- Needed: 1,000 a year, for a clean-room machine.
- Connects the rod of an air cylinder to tooling that sits beside it.
- Datum: the rod's axis and the front face of the nut behind this part.
- Rod end: M14 x 1.5, reaching 14 ahead. Two nuts, 22 across flats and 8 thick, clamp this part; they need at least 2 mm of free thread beyond them.
- Tooling: a flat face parallel to the axis, 27 to one side. Two M5 screws, 6 above and 10 below the axis, about 12 ahead of the datum, with at least 2 adjustment each way along the axis.
- Room: 24 ahead of the datum; nothing behind it.
- Load along the axis at the tooling screws: 402 N pushing, 302 N pulling; 804 N at a rare stall.

The load hangs 16 mm outside the nut's edge. A plain plate, 30 mm wide and 2.28 mm thick, would see 402 × 16 / (30 × 2.28² / 6) = 247 MPa, above the roughly 210 MPa yield of 304. A gusset folded forward along the top edge makes the section an angle, 13.5 mm deep at that line.

The blank is laser cut from 304 sheet and folded twice, for gusset and tooling flange. Their open corner is left for a weld. A 0.8 mm slit relieves the sheet where the gusset's fold ends. At 2.28 mm the plate leaves 3.7 mm of thread beyond the nuts.

The flange is 21 mm long. Its two slots, 13.5 x 5.5 mm, give 4 mm of adjustment forward and about 3 mm back, where an 8.5 mm screw head inside the flange reaches the fold. They start 0.5 mm from the bend, where folding would distort them, so they are milled afterwards. The rod's hole is 14.2 mm.

The part in CadQuery (millimetres):

```python
"""Rod bracket."""

import math

import cadquery as cq

LEAD, BREAK = 0.5, 0.3  # corner radii: at the flange's free end and at the bottom of the slit
ROD_SHEET, ROD_BEAD = 2.28, 3  # nearest stock sheet, bent at one thickness
FLANGE_OUT, FLANGE_LENGTH, FLANGE_BOTTOM = 27, 21, -16
EAR_OUT, EAR_TOP, EAR_BOTTOM, EAR_CUT, EAR_HOLE = 12, 15.5, -11.5, 5, 14.2
FLANGE_SLOT_LENGTH, FLANGE_SLOT_WIDTH, FLANGE_SLOT_AT, FLANGE_SLOTS = 13.5, 5.5, 11.8, (6, -10)
GUSSET_START, GUSSET_SHORT, GUSSET_KNEE, GUSSET_LENGTH = 4.5, 7, 13.5, 16
SLIT, SLIT_DEPTH = 0.8, 1.2  # relief where the gusset's fold ends, welded shut


def bend_section(workplane, centre, way, thickness):
    """A quarter ring of inner radius one thickness, in the quadrant whose signs way gives."""

    def at(radius, angle):
        a = math.radians(angle)
        return (centre[0] + way[0] * radius * math.cos(a), centre[1] + way[1] * radius * math.sin(a))

    return (
        workplane.moveTo(*at(thickness, 0))
        .lineTo(*at(2 * thickness, 0))
        .threePointArc(at(2 * thickness, 45), at(2 * thickness, 90))
        .lineTo(*at(thickness, 90))
        .threePointArc(at(thickness, 45), at(thickness, 0))
        .close()
    )


FLANGE_BEND, GUSSET_BEND = 2 * ROD_SHEET - FLANGE_OUT, EAR_TOP - 2 * ROD_SHEET
FLANGE_TOP, GUSSET_EDGE = EAR_TOP - ROD_BEAD, ROD_BEAD - FLANGE_OUT
SLIT_BOTTOM = GUSSET_BEND - SLIT_DEPTH
SLIT_OUTLINE = [(SLIT - GUSSET_START, EAR_TOP), (SLIT - GUSSET_START, SLIT_BOTTOM), (-GUSSET_START, SLIT_BOTTOM)]
EAR_OUTLINE = [(FLANGE_BEND, FLANGE_BOTTOM), (FLANGE_BEND + 2, FLANGE_BOTTOM), (EAR_OUT - EAR_CUT, EAR_BOTTOM), (EAR_OUT, EAR_BOTTOM + EAR_CUT),
               (EAR_OUT, EAR_TOP - EAR_CUT), (EAR_OUT - EAR_CUT, EAR_TOP), *SLIT_OUTLINE, (-GUSSET_START, GUSSET_BEND), (FLANGE_BEND, GUSSET_BEND)]
GUSSET_OUTLINE = [(-GUSSET_START, 2 * ROD_SHEET), (-GUSSET_START, GUSSET_SHORT), (-GUSSET_KNEE, GUSSET_LENGTH), (GUSSET_EDGE, GUSSET_LENGTH),
                  (GUSSET_EDGE, 2 * ROD_SHEET)]

ear = cq.Workplane("XY").polyline(EAR_OUTLINE).close().extrude(ROD_SHEET)
ear = ear.edges("|Z").filter(lambda e: abs(e.Center().y - SLIT_BOTTOM) < 0.01).fillet(BREAK)
ear = ear.edges("|Z").filter(lambda e: e.Center().x > EAR_OUT - EAR_CUT - 0.01).fillet(2)
ear = ear.cut(cq.Workplane("XY").circle(EAR_HOLE / 2).extrude(ROD_SHEET))

gusset_bend = bend_section(
    cq.Workplane("YZ", origin=(FLANGE_BEND, 0, 0)), (GUSSET_BEND, 2 * ROD_SHEET), (1, -1), ROD_SHEET
).extrude(-GUSSET_START - FLANGE_BEND)
gusset = cq.Workplane("XZ", origin=(0, EAR_TOP, 0)).polyline(GUSSET_OUTLINE).close().extrude(ROD_SHEET)

flange_bend = bend_section(
    cq.Workplane("XZ", origin=(0, GUSSET_BEND, 0)), (FLANGE_BEND, 2 * ROD_SHEET), (-1, -1), ROD_SHEET
).extrude(GUSSET_BEND - FLANGE_BOTTOM)
flange = (
    cq.Workplane("XY", origin=(-FLANGE_OUT, FLANGE_BOTTOM, 2 * ROD_SHEET))
    .box(ROD_SHEET, FLANGE_TOP - FLANGE_BOTTOM, FLANGE_LENGTH - 2 * ROD_SHEET, centered=False)
    .edges("|X and >Z")
    .fillet(LEAD)
)
slots = (
    cq.Workplane("YZ", origin=(-FLANGE_OUT, 0, 0))
    .pushPoints([(y, FLANGE_SLOT_AT) for y in FLANGE_SLOTS])
    .slot2D(FLANGE_SLOT_LENGTH, FLANGE_SLOT_WIDTH, 90)
    .extrude(ROD_SHEET)
)

result = ear.union(gusset_bend).union(gusset).union(flange_bend).union(flange.cut(slots))
```
